This is the hollow link between shoulder and elbow of a robot arm. Along its axis, from the face of the shoulder joint, it enters a ring with a 112 mm bore that spans 3 to 18 mm, and at the far end a ring with a 90 mm bore from 477.6 to 490.6 mm. Outside, the first ring narrows from 150 mm at the joint to 143 mm beside the link, and the second measures 118 mm. Each clamps the link with sixteen equally spaced radial screws, the first at 11.25°: M5 at 12.7 mm, M4 at 482.1 mm. Pairs of 6 mm dowels reach through slots in the rings, at radius 51 mm (22.5 and 202.5°) and 40 mm (157.5 and 337.5°). The shoulder bends the link with up to 593 N m when its brake slips. Two cables run inside and must be reachable from both ends. It should be light, as the shoulder lifts it; 1,000 a year.

A light, hollow body with thick ends and a thin middle suits a casting. At 1,000 a year a steel die pays, and a sand core forms the inside, which is wider in places than the mouths. A356 casts well and takes threads.

Both ends are turned as spigots that fit the rings closely. Their walls are 10 mm thick, for the radial threads and the dowel holes. The mouths of 92 and 70 mm admit a hand's fingers to the cables.

Between the rings the skin flows from 143 mm to a waist of 111 mm and out again to 118 mm. At the waist the wall is 4.5 mm. Even the full 593 N m gives only 593,000 × 55.5 / 2.14 million = 15 MPa there, so casting and stiffness decide the wall. The rims beside the rings are chamfered 0.5 mm for the hands that lift the arm. The inner edges of both mouths, which fingers pass on their way to the cables, would cut as square corners, so they have the same 0.5 mm chamfer, turned along with the spigots.

CAD program (CadQuery, mm):

```python
"""Upper arm."""

import math
import cadquery as cq

UPPER_ARM = 636.1
PITCH = {4: 0.7, 5: 0.8}
CLOSE = 0.005
LEAD_IN = 0.4
EDGE_BREAK = 0.5
DOWEL_GRIP = -0.02


# Z runs along the joint's axis from the seat of the seam ring to the cap, X along the branch.
class LARGE:
    r = 75
    branch_x = 81
    collar = 18  # whole height of the seam ring
    spigot = 56
    flange_seat = 3
    radial = (5, 16, 16, 64, 12.7)  # m, length, count, radius and z of the face under the head
    mouth = collar + 0.5


class MEDIUM:
    r = 59
    branch_x = 62
    collar = 15.5
    spigot = 45
    flange_seat = 2.5
    radial = (4, 16, 16, 53, 11)
    mouth = collar + 0.5


PILOT = 2
UPPER_TUBE = UPPER_ARM - LARGE.branch_x - MEDIUM.branch_x
FLARE = 3.5  # the shoulder ring narrows by this
UPPER_HEAD = UPPER_TUBE - MEDIUM.mouth
UPPER_ROWS = ((LARGE.r - FLARE, LARGE.mouth + EDGE_BREAK), (64, 60), (59, 105), (56.5, 160), (55.5, 260), (57, 390), (MEDIUM.r, UPPER_HEAD - EDGE_BREAK))
ARM_WALL, ARM_BOSS = 4.5, 10


def turned(*points, origin=(0, 0, 0)):
    """A solid of revolution from a half section (r, z)."""
    return cq.Workplane("XZ", origin=origin).polyline(points).close().revolve()


def arm_dowels(j):
    """Diameter, length, radius and angle of a pair, opposite each other."""
    return 6, 14, j.spigot - ARM_BOSS / 2, 22.5


def dowel_seats(j):
    """The holes in the end of a spigot. Their dowels reach through the ledge of the seam ring."""
    d, length, radius, angle = arm_dowels(j)
    r = (d + DOWEL_GRIP) / 2
    depth = length - PILOT - j.flange_seat + 0.3
    tip = depth + r * math.tan(math.radians(20))
    seat = turned((0, 0), (r, 0), (r, depth), (0, tip), origin=(radius, 0, j.flange_seat))
    return [seat.rotate((0, 0, 0), (0, 0, 1), a) for a in (angle, angle + 180)]


def radial_threads(j):
    """Tapped holes for the radial screws, which pass between the axial ones."""
    m, screw_length, count, radius, z = j.radial
    pitch = PITCH[m]
    length = j.spigot - radius + screw_length + 1.6 * pitch
    face = cq.Workplane("YZ", origin=(j.spigot, 0, z))
    drilled = face.circle(round(m - pitch + 0.001, 1) / 2).extrude(-(length + 1.6 * pitch))
    thread = drilled.union(face.circle(m / 2).extrude(-length))
    step = 360 / count
    return [thread.rotate((0, 0, 0), (0, 0, 1), step * k + (45 - step) / 2) for k in range(count)]


def upper_arm_room():
    low, high = LARGE.spigot - ARM_BOSS, MEDIUM.spigot - ARM_BOSS
    rows = [(UPPER_ROWS[0][0] - 8, LARGE.mouth + 14), *[(r - ARM_WALL, z) for r, z in UPPER_ROWS[1:-1]], (MEDIUM.r - 5, UPPER_HEAD - 14)]
    return turned((0, 0), (low, 0), (low, LARGE.mouth + 7), *rows, (high, UPPER_HEAD - 7), (high, UPPER_TUBE), (0, UPPER_TUBE))


def end_cuts(j):
    """The edge break and the holes of one spigot, in the frame of its joint."""
    edge = j.spigot - ARM_BOSS + EDGE_BREAK  # a cone breaks the mouth's edge, which fingers pass
    cuts = turned((0, j.flange_seat), (edge, j.flange_seat), (0, j.flange_seat + edge))
    for hole in radial_threads(j) + dowel_seats(j):
        cuts.add(hole)
    return cuts


def spigot_end(j, rim):
    """A spigot, and its shoulder as far as the chamfer on the rim of this radius."""
    return [(j.spigot - CLOSE - LEAD_IN, j.flange_seat), (j.spigot - CLOSE, j.flange_seat + LEAD_IN), (j.spigot - CLOSE, j.mouth), (rim - EDGE_BREAK, j.mouth)]


# A solid of revolution that flows through the rows (r, z), with straight steps at both ends.
before = spigot_end(LARGE, LARGE.r - FLARE)
after = [(r, UPPER_TUBE - z) for r, z in spigot_end(MEDIUM, MEDIUM.r)[::-1]]
arm = (
    cq.Workplane("XZ")
    .moveTo(*UPPER_ROWS[0])
    .spline(UPPER_ROWS[1:], includeCurrent=True)
    .polyline([*after, (0, after[-1][1]), (0, before[0][1]), *before], includeCurrent=True)
    .close()
    .revolve()
)

arm = arm.cut(upper_arm_room())
arm = arm.cut(end_cuts(LARGE))
arm = arm.cut(end_cuts(MEDIUM).rotate((0, 0, 0), (1, 0, 0), 180).translate((0, 0, UPPER_TUBE)))

result = arm
```
